The bend joint of a robot's wrist is driven from a motor behind the elbow. This hollow shaft carries the turn through the forearm. Positions are from its rear end.

- Torque 1.9 N m at the motor's own peak; up to 6,500 rpm.
- It turns inside another tube of 19 mm bore.
- A rod of 7.94 mm turns inside it. The rod needs a needle bearing at the rear (12.7 outside, 11.1 long), a lip seal at the front (12.7 outside, room 4 deep) and, near mid-length, a bush of 11.6 mm held by O-rings.
- A ball bearing of 17 bore sits at 0 to 5, and a keyed belt pulley of 17 bore at 9.5 to 21.
- Two ball bearings of 17 bore, with a ring between, sit at 541.5 to 561.
- A mitre gear of 16.5 bore, driven by a flat, sits at 582.5 to 594.5. Tooth thrust pushes it forward.
- Loose spacers fill the gaps at 5 to 9.5 (17.1 bore) and at 561 to 582.5 (16.6 bore).
- Pulley and front bearings need axial stops.

Torque is trivial here; length and speed decide. Drawn precision tube of 17.46 × 11.86 mm comes straight and round, so it is sawn to 594.5 mm and ground only where something fits. It leaves 0.77 mm to the outer tube.

Between bearings 542 mm apart, the bare tube whirls at about 8,700 rpm. Even with the rod's whole mass added it stays above 7,000.

Both ends are ground to 17.01 mm for the bearings. The step up to the drawn middle backs a spiral ring at each end, which stops pulley and bearings. The front is stepped to 16.5 mm with a 0.8 mm flat for the gear. That seat is held to js6, so the press fit resists the tooth thrust.

The bore is opened to 12.7 mm for needle bearing and seal. The 3 mm key slot starts just ahead of the needle seat, which leaves 1.07 mm of wall under it.

CAD program (build123d, mm):

```python
"""A5 drive tube, the bend joint's. It lies along z, with its rear end at z = -85 and its front toward +z."""

import math
from build123d import *

X = Vector(1, 0, 0)
Z = Vector(0, 0, 1)
CUT = Mode.SUBTRACT
DRILL_POINT = 140
RING_GRIP = 0.01


def facing(origin, normal, across=None):
    """A plane at origin whose z is normal."""
    return Plane(origin, across or (Z if abs(normal.X) > 0.99 else X), normal)


def polar(radius, angle):
    return radius * math.cos(math.radians(angle)), radius * math.sin(math.radians(angle))


def radial(radius, angle, z):
    """A plane that looks outward from the z axis; its x points up."""
    return Plane((*polar(radius, angle), z), Z, (*polar(1, angle), 0))


def box_outline(x0, y0, x1, y1, r=0):
    return [(x0, y0, r), (x1, y0, r), (x1, y1, r), (x0, y1, r)]


FOREARM = 620
ARM_REAR = -80
BEARING_697 = (7, 10, 17, 5)
BEARING_6803 = (17, 19.9, 26, 5)
NEEDLE = (7.938, 12.7, 11.1)
BEARING_SPACER = 4.5
ROD_SEAL, ROD_SEAL_ROOM = (*NEEDLE[:2], 3.175), 4  # shaft, outside, width; depth of its seat
DRAWN_TUBE, CIRCLIP_GROOVE = {17: 17.462, 25: 25.4}, 0.8  # between their ground ends the tubes keep their stock size
CIRCLIP = {17: (16.66, 0.46, 1.14), 25: (24.64, 0.53, 1.65)}  # light spiral rings for 11/16 and 1 inch: groove, thickness, breadth
PULLEY_FACE = 10.5
PULLEY_RIM = 1
PULLEY_WIDTH = PULLEY_FACE + PULLEY_RIM
A4_BELT_X, A5_BELT_X = -56, ARM_REAR + BEARING_SPACER + PULLEY_WIDTH / 2
A4_RIM_X, A5_RIM_X = (x + PULLEY_WIDTH / 2 for x in (A4_BELT_X, A5_BELT_X))
A5_TUBE = (17, 11.86)
KEY, KEY_LENGTH, KEY_GRIP = 3, 8, 0.02  # DIN 6885 A, slots P9
NEEDLE_X = ARM_REAR - BEARING_6803[3]
FORK_REAR = -168
FORK_RECESS = 7
A5_CROSS_X = -124.5
MITRE_BACK = 19
SLEEVE_SEAT = 36
SLEEVE_TO = 38.5
TUBE_SEAT_D = 16.5
GEAR_FLAT = 0.8
TUBE_GEAR_HUB = 2
ROD_BEARING_AT = MITRE_BACK - BEARING_697[3]
SHAFT_SLEEVE = facing((FORK_REAR + FORK_RECESS + SLEEVE_SEAT, 0, 0), -X)
A5_TUBE_X = (NEEDLE_X, FOREARM + A5_CROSS_X + ROD_BEARING_AT)
SLEEVE_X = FOREARM + SHAFT_SLEEVE.origin.X
A5_CIRCLIP_X = (SLEEVE_X - SLEEVE_TO - CIRCLIP[17][1], A5_RIM_X)


def outline(points):
    """A polygon through (x, y) or (x, y, corner radius)."""
    face = Face(Wire.make_polygon([p[:2] for p in points]))
    for x, y, r in (p for p in points if len(p) > 2 and p[2]):
        face = face.fillet_2d(r, [face.vertices().sort_by_distance((x, y, 0))[0]])
    return face


def wrap(circles, grow=0):
    """The outline that a band takes counter-clockwise round circles (x, y, r); a negative radius presses it in."""
    circles = [(Vector(x, y), r + grow) for x, y, r in circles]
    if len(circles) == 1:
        return Face(Wire.make_circle(circles[0][1], Plane(circles[0][0])))
    pairs = list(zip(circles, circles[1:] + circles[:1]))
    normals = [(b - a).normalized().rotate(Axis.Z, -math.degrees(math.acos((ra - rb) / (b - a).length))) for (a, ra), (b, rb) in pairs]
    edges = []
    for k, ((a, ra), (b, rb)) in enumerate(pairs):
        before, after = normals[k - 1], normals[k]
        edges += [Edge.make_tangent_arc(a + before * ra, Z.cross(before), a + after * ra), Edge.make_line(a + after * ra, b + after * rb)]
    return Face(Wire(edges))


def pad(face, at, start, end, mode=Mode.ADD):
    """Extrudes a sketch on the plane at, between two heights."""
    extrude(at.offset(start) * face, end - start, dir=at.z_dir, mode=mode)


def spin(profile, at=Plane.XY, mode=Mode.ADD, angles=(0, 360)):
    """Revolves a profile of (radius, height) about the normal of the plane at."""
    section = Plane(at.location * Rot(0, 0, angles[0]) * Plane.XZ.location) * outline(profile)
    revolve(section, Axis(at.origin, at.z_dir), angles[1] - angles[0], mode=mode)


def tube(bore, outside, start, end, edge=0):
    """The profile of a tube or rod, with its outer edges broken."""
    r = outside / 2
    skin = [(r - edge, start), (r, start + edge), (r, end - edge), (r - edge, end)] if edge else [(r, start), (r, end)]
    return [(bore / 2, start), *skin, (bore / 2, end)]


def drill(*patterns):
    cutters = []
    for holes in patterns:
        r, profile = holes.d / 2, [(0, -holes.depth)]
        if holes.kind in ("tap", "ream"):
            d, depth = holes.pilot if holes.kind == "tap" else (holes.d - 0.2, holes.depth + 1)
            profile = [(d / 2, -holes.depth), (d / 2, -depth), (0, -depth - d / 2 / math.tan(math.radians(DRILL_POINT / 2)))]
        cutter = Solid.revolve(Plane.XZ * outline([(0, 0), (r, 0), (r, -holes.depth), *profile]), 360, Axis.Z)
        cutters += [holes.at.location * Pos(*point) * cutter for point in holes.points]
    add(cutters, mode=CUT)


def key_outline(width, length=KEY_LENGTH):
    return wrap([(way * (length - width) / 2, 0, width / 2) for way in (1, -1)])


def key_seat(d, z):
    """The floor of a key's slot in a shaft along z."""
    return radial((d - KEY) / 2, 0, z)


def flat(d, start, end):
    """The driving flat of a seat along z."""
    pad(outline(box_outline(d / 2 - GEAR_FLAT, -d, d, d)), Plane.XY, start, end, CUT)


def seat_start(d, z, edge=0.3):
    return [(d / 2 - edge, z), (d / 2, z + edge)]


def seat_end(d, z, edge=0.3):
    return [(d / 2, z - edge), (d / 2 - edge, z)]


def circlip_groove(d, shoulder, way=1):
    """Between a tube's ground end and its drawn middle, which lies that way along z and backs the ring."""
    root, edge = CIRCLIP[d][0] / 2, shoulder - way * CIRCLIP_GROOVE
    return [((d + RING_GRIP) / 2, edge), (root, edge), (root, shoulder), (DRAWN_TUBE[d] / 2, shoulder)][::way]


A5_JOURNAL = A5_TUBE[0] + RING_GRIP
A5_TUBE_SKIN = [*seat_start(A5_JOURNAL, A5_TUBE_X[0]), *circlip_groove(A5_TUBE[0], A5_CIRCLIP_X[1] + CIRCLIP[17][1]), *circlip_groove(A5_TUBE[0], A5_CIRCLIP_X[0], -1),
                (A5_JOURNAL / 2, SLEEVE_X - MITRE_BACK - 0.2), (TUBE_SEAT_D / 2, SLEEVE_X - MITRE_BACK - 0.2), *seat_end(TUBE_SEAT_D, A5_TUBE_X[1])]
A5_TUBE_SEATS = [(NEEDLE[1], NEEDLE_X, NEEDLE_X + NEEDLE[2]), (ROD_SEAL[1], A5_TUBE_X[1] - ROD_SEAL_ROOM, A5_TUBE_X[1])]
A5_TUBE_FLAT = (TUBE_SEAT_D, FOREARM + A5_CROSS_X + TUBE_GEAR_HUB + 0.5, A5_TUBE_X[1] + 2)
A5_TUBE_KEY = key_seat(A5_TUBE[0], A5_BELT_X)


def turned(profile, *patterns, keys=(), flats=()):
    """A turned piece along z, with its holes, key slots and flats."""
    with BuildPart() as piece:
        spin(profile)
        for seat in keys:
            pad(key_outline(KEY - KEY_GRIP), seat, 0, KEY, CUT)
        for sizes in flats:
            flat(*sizes)
        if patterns:
            drill(*patterns)
    return piece.part


def with_bore(skin, bore):
    return [(bore / 2, skin[0][1]), *skin, (bore / 2, skin[-1][1])]


with BuildPart() as shaft:
    add(turned(with_bore(A5_TUBE_SKIN, A5_TUBE[1]), keys=[A5_TUBE_KEY], flats=[A5_TUBE_FLAT]))
    for seat in A5_TUBE_SEATS:
        spin(tube(0, *seat), mode=CUT)

result = shaft.part
```
